When a 12 mm air cylinder retracts, its piston may bring down 3 kg at 250 mm/s. This part stops it softly at the blind end of the bore. Heights count from the bore's floor. The floor is flat metal outside a 7 mm central pocket, with an undercut of 12.6 mm diameter and 0.95 mm height beside it. A 10 mm steel washer on the piston must come to rest at 2.6 mm and may sink 1.4 mm further at most. Its nut, 6.4 mm across the corners, hangs down through the middle. Supply air enters through a 1.5 mm hole in the bore's wall, centred at 1.5 mm, and has to reach the piston at once. The part goes in from the open end, through the 12 mm bore, and must stay put without glue. Temperatures run from -20 to +80 °C. Annual quantity: 10,000.

The stop has 0.094 J to absorb, plus the load's weight. TPU does that in one moulding, which also holds itself.

A 0.8 mm rim, 12.6 mm across, snaps into the undercut. Its lower edge tapers to 12 mm, so it starts into the bore by itself. Above the rim the body is only 10.8 mm, which leaves a 0.6 mm ring of air in front of the supply hole and room to bulge. The 7.2 mm hole clears the nut.

The total height is 2.6 mm. The top 0.4 mm is cut into eight curved pads with 0.6 mm gaps, so air gets under the washer while it rests there. Pads and solid ring carry the same force from the first touch, and the ring, 2.2 mm high, gives most. I estimate 0.7 mm of give, and 1 mm when hot, within the 1.4 mm allowed. That still needs a test. The hole and the body above the rim have 0.15 mm of draft on the diameter. The pads' sides and the rim's edge are straight, and low enough to leave the mould without it.

The model, in FreeCAD:

```python
"""Rear buffer. It stands round the nut, and its rim snaps into the bore's undercut. z = 0 lies on the floor of the bore."""

import math
import FreeCAD as App
import Part
from FreeCAD import Vector

CHAMFER = 0.3  # a side, the taper at the rim's lower edge
LEAD_ANGLE = 30
UNDERCUT_D = 12.6  # at the floor: the boring head runs out in it, and the rear buffer snaps into it
PAD_COUNT = 8
PAD_HEIGHT = 0.4
PAD_GAP = 0.6
PAD_MARGIN = 0.1
BUFFER_DRAFT = 0.15  # on the diameter, over the height
REAR_BUFFER_HEIGHT = 2.6
REAR_BUFFER_D = 10.8
REAR_BUFFER_BORE = 7.2
REAR_BUFFER_RIM = 0.8


def half_section(*corners):
    """The half section of a round piece, from corners given as (diameter, z)."""
    points = [Vector(d / 2, 0, z) for d, z in corners]
    return Part.Face(Part.makePolygon(points + points[:1]))


def lead_length(step):
    """How long a lead-in is that narrows by step a side."""
    return step / math.tan(math.radians(LEAD_ANGLE))


def cushion_pads(inner, outer, z):
    """A ring of curved pads on a rim between two diameters, with air gaps between them."""
    radius, width = (outer + inner) / 4, (outer - inner) / 2 - 2 * PAD_MARGIN
    arc = 360 / PAD_COUNT - math.degrees((width + PAD_GAP) / radius)
    c, s = math.cos(math.radians(arc / 2)), math.sin(math.radians(arc / 2))
    r_in, r_out = radius - width / 2, radius + width / 2
    tip_x, tip_y = radius * c - width / 2 * s, radius * s + width / 2 * c
    pad = Part.Face(Part.Wire([
        Part.Arc(Vector(r_out * c, -r_out * s, z), Vector(r_out, 0, z), Vector(r_out * c, r_out * s, z)).toShape(),
        Part.Arc(Vector(r_out * c, r_out * s, z), Vector(tip_x, tip_y, z), Vector(r_in * c, r_in * s, z)).toShape(),
        Part.Arc(Vector(r_in * c, r_in * s, z), Vector(r_in, 0, z), Vector(r_in * c, -r_in * s, z)).toShape(),
        Part.Arc(Vector(r_in * c, -r_in * s, z), Vector(tip_x, -tip_y, z), Vector(r_out * c, -r_out * s, z)).toShape(),
    ]))
    return [pad.rotated(Vector(0, 0, 0), Vector(0, 0, 1), i * 360 / PAD_COUNT) for i in range(PAD_COUNT)]


top = REAR_BUFFER_HEIGHT - PAD_HEIGHT
inner, outer = REAR_BUFFER_BORE + BUFFER_DRAFT, REAR_BUFFER_D - BUFFER_DRAFT
outline = half_section(
    (REAR_BUFFER_BORE, 0), (UNDERCUT_D - 2 * CHAMFER, 0), (UNDERCUT_D, lead_length(CHAMFER)),
    (UNDERCUT_D, REAR_BUFFER_RIM), (REAR_BUFFER_D, REAR_BUFFER_RIM), (outer, top), (inner, top))
pads = cushion_pads(inner, outer, top)
buffer = outline.revolve(Vector(0, 0, 0), Vector(0, 0, 1), 360)
buffer = buffer.multiFuse([pad.extrude(Vector(0, 0, PAD_HEIGHT)) for pad in pads]).removeSplitter()

result = buffer
Part.show(result)
```
